- Two of these hold a panel of water and nitrogen valves on the inside of a wafer rinser's side wall, one at its top and one at its bottom.
- Side wall: 12 mm polypropylene. It may be pocketed 3 mm deep, but no screw may go through it, since its other face is the outside of the cabinet.
- Valve panel: 12 mm polypropylene, with its back 12 mm from the wall.
- Screws, from the panel's middle: M5, 90 mm to each side, 200 mm up and 200 mm down. They reach 13 mm behind the panel.
- Load: panel and fittings weigh about 6.5 kg (an estimate), or 64 N, and reach about 120 mm from the wall.
- The panel is unscrewed only for repairs.
- Surroundings: damp, with drips of deionized water and dilute hydrogen peroxide.
- Needed: 400 a year.

The screws need 13 mm of depth and the wall is only 12 mm thick, so the thread has to be in a separate piece. This pad is 15 mm thick: 3 mm sit in the wall's pocket and 12 mm stand out to meet the panel. The screws end 2 mm short of the pocket's floor, and the wall stays whole.

It is routed from polypropylene sheet, which can be welded to the wall and stands water and dilute peroxide. The pocket places it before welding. Its 6.5 mm corner radius lets a 12 mm cutter clear the pocket's corners.

One strip of 240 x 40 mm carries both screws of a row, so their 180 mm spacing is set when the pad is drilled, not when it is welded.

The M5 threads are cut straight into the plastic. Even with all the weight at 120 mm from the wall, the upper pad is pulled with only 64 x 120 / 400 = 19 N.

The part in OpenSCAD (millimetres):

```openscad
// Valve pad.

$fn = 96;

WALL = 12;
HOUSED = 3;
PAD = [240, 40];
PAD_R = 6.5;
VALVE_PANEL_SCREWS = [180, 400];

thread = 5;
eps = 0.1;

module rounded_rectangle(size, r) {
    offset(r = r)
        square([size[0] - 2 * r, size[1] - 2 * r], center = true);
}

translate([0, 0, -HOUSED])
    difference() {
        linear_extrude(height = HOUSED + WALL)
            rounded_rectangle(PAD, PAD_R);
        for (side = [-1, 1])
            translate([side * VALVE_PANEL_SCREWS[0] / 2, 0, -eps])
                cylinder(d = thread, h = HOUSED + WALL + 2 * eps);
    }
```
